- A stationary plug contact, on which a withdrawable breaker's ring of sprung fingers slides.
- Datum: the face of the copper bar on which it stands; distances run toward the breaker.
- Bar: 6 mm thick with a 13.5 mm hole. Behind it is an M12 thread, 27 mm deep, in a resin housing. Tools reach it only from the breaker's side.
- Fingers: made for 35 mm diameter. In service their mouth stands at 52 mm, and they must overlap the contact by 15 to 25 mm.
- An earthed shutter closes at 197 mm when the breaker is out; 125 mm of air must remain to it.
- 630 A at 12 kV; 20 kA for 4 s.
- Needed: 3600 a year.

Length comes from two sides. The overlap asks for 67 to 77 mm, and the shutter allows 197 − 125 = 72 mm. I take 72, which gives 20 mm of overlap.

The contact is turned from copper bar, 35 mm in diameter, and silvered for the sliding fingers and the joint with the bar. A 4 mm radius on the tip leads the fingers on.

The fixing has to go through the middle. A 25 mm bore leaves room for an M12 socket screw with a 24 mm conical washer, and an 18 mm thick foot with a 13.5 mm hole takes its clamp force.

The bored part is the smallest section, 471 mm²: 1.3 A/mm² at 630 A. At 20 kA it carries 42 A/mm² and warms by about 50 K in 4 s.

CAD program (CadQuery, mm):

```python
"""Fixed contact."""

import cadquery as cq

CLEAR = {3: 3.4, 4: 4.5, 5: 5.5, 6: 6.6, 8: 9, 10: 11, 12: 13.5}  # clearance hole by thread
CONTACT_D = 35
CONTACT_L = 72
CONTACT_FOOT = 18
CONTACT_BORE = 25

result = (
    cq.Workplane("XY")
    .circle(CONTACT_D / 2)
    .extrude(CONTACT_L)
    .faces(">Z")
    .edges()
    .fillet(4)
    .cut(
        cq.Workplane("XY", origin=(0, 0, CONTACT_FOOT))
        .circle(CONTACT_BORE / 2)
        .extrude(CONTACT_L - CONTACT_FOOT)
    )
    .cut(cq.Workplane("XY").circle(CLEAR[12] / 2).extrude(CONTACT_FOOT))
)
```
